- The plug body at one end of a sensing cable. All positions are mm behind its front face.
- Mating shroud: 13.0 bore at the rim, narrowing 0.6° a side, 12.1 deep. Its slots reach 14.0 diameter: 3.0 wide at 0°, 1.7 wide at 105, 140, 215 and 265°, counter-clockwise looking at the plug. Pin tips lie 3 below the rim and must not be touched if the plug is turned wrong.
- An O-ring of 10.7 mean diameter presses on the front face.
- Four 1.57 pins on a 5.6 circle, the first under the 0° key.
- Four spring contacts, 2.6 × 3.0 × 16.6, tips at 1.25, with two long edges rounded at 0.9. The pin's axis lies 1.7 from the rounded side.
- Retainer: 11.1 disc, face at 17.9; barbs 2.7 wide at 90/270°, 23.3 to 24.9.
- Coupling ring: turns freely; its 2.1 lip, 15.6 bore, pushes forward at 14.8.
- Boot: 18 bore, pulls 150 N.
- V-0; 20,000 a year.

Glass-filled V-0 nylon 6 keeps the nose and the ring's bearing stiff. The mould parts along the axis to free the ring's journal; one slide forms the nose and another the cavities.

The nose is 12.6 mm at its root, with 0.6° of draft, which keeps 0.2 mm a side in the shroud. The keys start 1 mm behind the face, so a plug turned wrong stops 2 mm short of the pins.

Each contact lies in its own cavity, rounded on one side only, so it goes in one way up. A 1.2 mm front wall stops it, and 1.8 mm holes with 2.8 mm funnels guide the pins. The funnels stay inside the O-ring's track.

The ring snaps over a ramped 16.6 mm bead onto a 15.2 mm journal, 2.4 mm long, with a 17.4 mm shoulder behind. Three grooves, 0.5 mm deep, take the boot's pull. A flat along bead and shoulder keeps the gate's stub off the boot.

The part in FreeCAD (millimetres):

```python
"""Socket housing: z = 0 on its front face, with the rest at negative z; the 0° key lies on -X."""

from math import cos, radians, sin, tan
import FreeCAD as App
import Part
from FreeCAD import Vector

WIRE_D = 1
CRIMPED_D = 0.64
WIRES = {0: "black", 90: "red", 180: "black", 270: "yellow"}  # by the angle of their pins
CONTACT_R = 2.8
NOSE_D, NOSE_L = 12.6, 12.3
KEYS = {0: 2.6, **dict.fromkeys((105, 140, 215, 265), 1.3)}  # angle: width; the five-key pattern of MIL-DTL-26482
KEY_H, KEY_SETBACK = 0.6, 1  # turned wrong, the keys land on the shroud's rim while the nose is 2 short of the pins
FIT = 0.1
DRAFT = 0.6
EDGE = 0.4
ROUND = 0.2
BACK_D, CUP_D = 15, 11.3
GRIPS, GRIP_W, GRIP_DEPTH = 3, 1, 0.5  # grooves into which the boot shrinks, so that it carries the cable's pull
RETAINER_L = 7
ARM_W = 3
BARB_L = 1.6
HOLE_D, FUNNEL_D, FACE_T = 1.8, 2.8, 1.2
BEAD_D, BEAD_L, RAMP_L = 16.6, 2.5, 1.5  # the ring snaps over it
JOURNAL_D, JOURNAL_L = 15.2, 2.4
SHOULDER_D, SHOULDER_L, SOCKET_BACK = 17.4, 1.6, -26
SOCKET_GATE = SHOULDER_D / 2 - 0.7  # a flat along bead and shoulder keeps the gate's stub off the boot
JOURNAL_Z = -NOSE_L - BEAD_L
SHOULDER_Z = JOURNAL_Z - JOURNAL_L
SHOULDER_BACK = SHOULDER_Z - SHOULDER_L
STRIP_T, BEND_R = 0.3, 0.6
BOX_W = 2.6
BOX_H = 3
BOX_BACK = -9.6
AXIS_H = 1.7
WING_GAP = 0.8
WING_L = 1.7
RUN_OUT = 2
TROUGH_H = BEND_R + STRIP_T
WINGS = {BOX_BACK - WING_GAP: (1.25, CRIMPED_D), BOX_BACK - 2 * WING_GAP - WING_L: (1.5, WIRE_D)}  # front edge: height when open, bore when closed
SOCKET_END = min(WINGS) - WING_L - RUN_OUT
SOCKET_CUP = SOCKET_END - FACE_T - FIT

ORIGIN = Vector(0, 0, 0)
Z_AXIS = Vector(0, 0, 1)


def polar(radius, angle):
    return radius * cos(radians(angle)), radius * sin(radians(angle))


def slope(angle):
    return tan(radians(angle))


CONTACTS = {a: polar(CONTACT_R, a) for a in WIRES}


def barrel(back):
    """Outline of a housing's rear, with the grooves for its boot."""
    crest, root = BACK_D / 2, BACK_D / 2 - GRIP_DEPTH
    fronts = [back + 2 * GRIP_W * i for i in range(GRIPS, 0, -1)]
    return [corner for z in fronts for corner in ((crest, z), (root, z), (root, z - GRIP_W), (crest, z - GRIP_W))] + [(crest, back)]


def cup(floor, back):
    """Outline of the hollow in a housing's rear, down to the retainer's seat."""
    return [(CUP_D / 2 + (floor - back) * slope(DRAFT), back), (CUP_D / 2, floor)]


def latch_windows(floor):
    """The retainer's barbs spring out into these, under the boot."""
    return Part.makeBox(ARM_W, 2 * BACK_D, BARB_L, Vector(-ARM_W / 2, -BACK_D, floor - RETAINER_L - FIT))


def cavity_section(z, growth=0):
    x = BOX_W / 2 + FIT + growth
    y = BOX_H / 2 + FIT + growth
    r = TROUGH_H + 3 * FIT + growth
    mid = r * (1 - cos(radians(45)))
    right = [Vector(x, y - r, z), Vector(x - mid, y - mid, z), Vector(x - r, y, z)]
    left = [Vector(r - x, y, z), Vector(mid - x, y - mid, z), Vector(-x, y - r, z)]
    bottom = [Vector(-x, -y, z), Vector(x, -y, z)]
    outline = [
        Part.LineSegment(bottom[0], bottom[1]),
        Part.LineSegment(bottom[1], right[0]),
        Part.Arc(*right),
        Part.LineSegment(right[2], left[0]),
        Part.Arc(*left),
        Part.LineSegment(left[2], bottom[0]),
    ]
    return Part.Wire([curve.toShape() for curve in outline])


def socket_cavities():
    """Each has the contact's own outline, round on one side, and so takes it one way only."""
    back = cavity_section(SOCKET_CUP, -SOCKET_CUP * slope(DRAFT))
    cavity = Part.makeLoft([cavity_section(0), back], True, True)
    cavity = cavity.translated(Vector(0, AXIS_H - BOX_H / 2, -FACE_T))
    return [
        cavity.rotated(ORIGIN, Z_AXIS, 45 + 180 * (a >= 180)).translated(Vector(-x, y, 0))
        for a, (x, y) in CONTACTS.items()
    ]


face = NOSE_D / 2 - NOSE_L * slope(DRAFT)
profile = [
    (0, 0), (face - EDGE, 0), (face, -EDGE), (NOSE_D / 2, -NOSE_L), (JOURNAL_D / 2, -NOSE_L),
    (BEAD_D / 2, -NOSE_L - RAMP_L), (BEAD_D / 2, JOURNAL_Z),
    (JOURNAL_D / 2, JOURNAL_Z), (JOURNAL_D / 2, SHOULDER_Z), (SHOULDER_D / 2, SHOULDER_Z), (SHOULDER_D / 2, SHOULDER_BACK),
    (BACK_D / 2, SHOULDER_BACK), *barrel(SOCKET_BACK), *cup(SOCKET_CUP, SOCKET_BACK), (0, SOCKET_CUP),
    (0, 0),
]
outline = Part.makePolygon([Vector(x, 0, z) for x, z in profile])
housing = Part.Face(outline).revolve(ORIGIN, Z_AXIS, 360)

# both inner corners of the journal
corners = [
    e for e in housing.Edges
    if isinstance(e.Curve, Part.Circle)
    and abs(e.Curve.Radius - JOURNAL_D / 2) < 0.01
    and e.Curve.Center.z < JOURNAL_Z + 0.01
]
housing = housing.makeFillet(ROUND, corners)

key_l = NOSE_L - KEY_SETBACK
inset = key_l * slope(DRAFT)
for angle, width in KEYS.items():
    key = Part.makeWedge(
        -KEY_H, 0, -width / 2, -width / 2 + inset, -KEY_H + inset,
        KEY_H, key_l, width / 2, width / 2 - inset, KEY_H - inset,
    )
    key = key.rotated(ORIGIN, Vector(1, 0, 0), 90)
    key = key.translated(Vector(NOSE_D / 2, 0, -NOSE_L))
    housing = housing.fuse(key.rotated(ORIGIN, Z_AXIS, 180 + angle))

for cavity in socket_cavities():
    housing = housing.cut(cavity)

for x, y in CONTACTS.values():
    top = Vector(x, y, 0)
    housing = housing.cut(Part.makeCylinder(HOLE_D / 2, 2 * FACE_T, top, -Z_AXIS))
    housing = housing.cut(Part.makeCone(FUNNEL_D / 2, 0, FUNNEL_D / 2, top, -Z_AXIS))
housing = housing.cut(latch_windows(SOCKET_CUP))

gate_flat = Part.makeBox(
    SHOULDER_D, 2 * SHOULDER_D, -4 * SOCKET_BACK, Vector(SOCKET_GATE, -SHOULDER_D, 2 * SOCKET_BACK)
)
housing = housing.cut(gate_flat)

result = housing.removeSplitter()
Part.show(result)
```
